After winding, the copper in a motor stator's slots must be kept from the 2.5 mm wide mouth and from the steel tooth tips beside it. At the tips, 36.2 mm from the motor's axis, the slot is 6.7 mm wide, and it widens outward with flanks leaning 10° to its centre line; a 0.25 mm film already lines the flanks, its edges ending about 0.3 mm from the tips, and stands 3 mm out at each end of the 50 mm core. The closing piece goes in lengthwise together with the wires, sees a 320 V DC supply and about 145 °C, and is needed 36,000 times a year.

A flat strip would leave a gap at each edge of the liner, where a wire could find the steel. I fold a U instead, with its crown toward the mouth and its legs inside the liner.

The crown has a radius of 3.67 mm, which just fits between the lined flanks. The straight legs are 2.5 mm long and lean 10° like the slot. Their ends lie about 5 mm past the liner's edges, so a spark has a long way round.

The film is an aramid-polyimide laminate for 180 °C, 0.35 mm thick, die cut and folded over a former. It springs open a little, and the lined flanks hold it. It must bridge the open mouth and slide in without buckling, so it is thicker than the liner. At 56 mm it is as long as the liner and closes it over its whole length.

PET would be cheaper, but its limit is about 130 °C. At the 145 °C expected it would be 15 °C over and age early: if each 10 °C halves its life, about a third would be left, and then the wires could short to the core. The laminate has 35 °C in hand. It costs several times as much, but a wedge takes only about 8 cm² of it.

The liner is still PET and would fail in the same way, so I ask its designer for the same laminate, at its own 0.25 mm. The wedge is drawn for that thickness.

CAD program (build123d, mm):

```python
"""Slot wedge. It closes the liner; its origin is the centre of its crown."""

import math
from build123d import *

SHEET, SHEETS = 0.5, 100
STACK = SHEET * SHEETS
SLOTS = 18
SLOT_PITCH = 360 / SLOTS
TOOTH = 6
SLOT_TOP = 36.2
FILM = 0.25  # the slot liner's thickness
LINER_PROUD = 3
WEDGE_THICK, WEDGE_LEG = 0.35, 2.5  # a U of aramid-polyimide laminate, 180 C, inside the liner, which it laps by 5
WEDGE_CENTRE = (SLOT_TOP - TOOTH / 2 - FILM) / (1 - math.sin(math.radians(SLOT_PITCH / 2)))  # of its round crown
WEDGE_ROUND = WEDGE_CENTRE - SLOT_TOP


def polar(radius, angle):
    return radius * math.cos(math.radians(angle)), radius * math.sin(math.radians(angle))


def sector(inner, outer, start, end):
    with BuildSketch() as shape:
        with BuildLine():
            inside = CenterArc((0, 0), inner, start, end - start)
            outside = CenterArc((0, 0), outer, start, end - start)
            Line(inside @ 0, outside @ 0)
            Line(inside @ 1, outside @ 1)
        make_face()
    return shape.sketch


def folded_film(radius, thick, leg, way):
    """A U about the origin whose legs lie along the slot's flanks: way is 1 if its round is toward the slot's bottom, -1 toward the mouth."""
    lean = SLOT_PITCH / 2
    middle, half = (0 if way > 0 else 180), 90 + way * lean
    with BuildSketch() as film:
        add(sector(radius - thick, radius, middle - half, middle + half))
        for side in (1, -1):
            with Locations(polar(radius - thick / 2, side * (90 + lean))):
                Rectangle(leg, thick, rotation=side * lean, align=(Align.MAX if way > 0 else Align.MIN, Align.CENTER))
    return film.sketch


with BuildPart() as wedge:
    extrude(folded_film(WEDGE_ROUND, WEDGE_THICK, WEDGE_LEG, -1), STACK + 2 * LINER_PROUD, dir=(0, 0, 1))

result = wedge.part
```
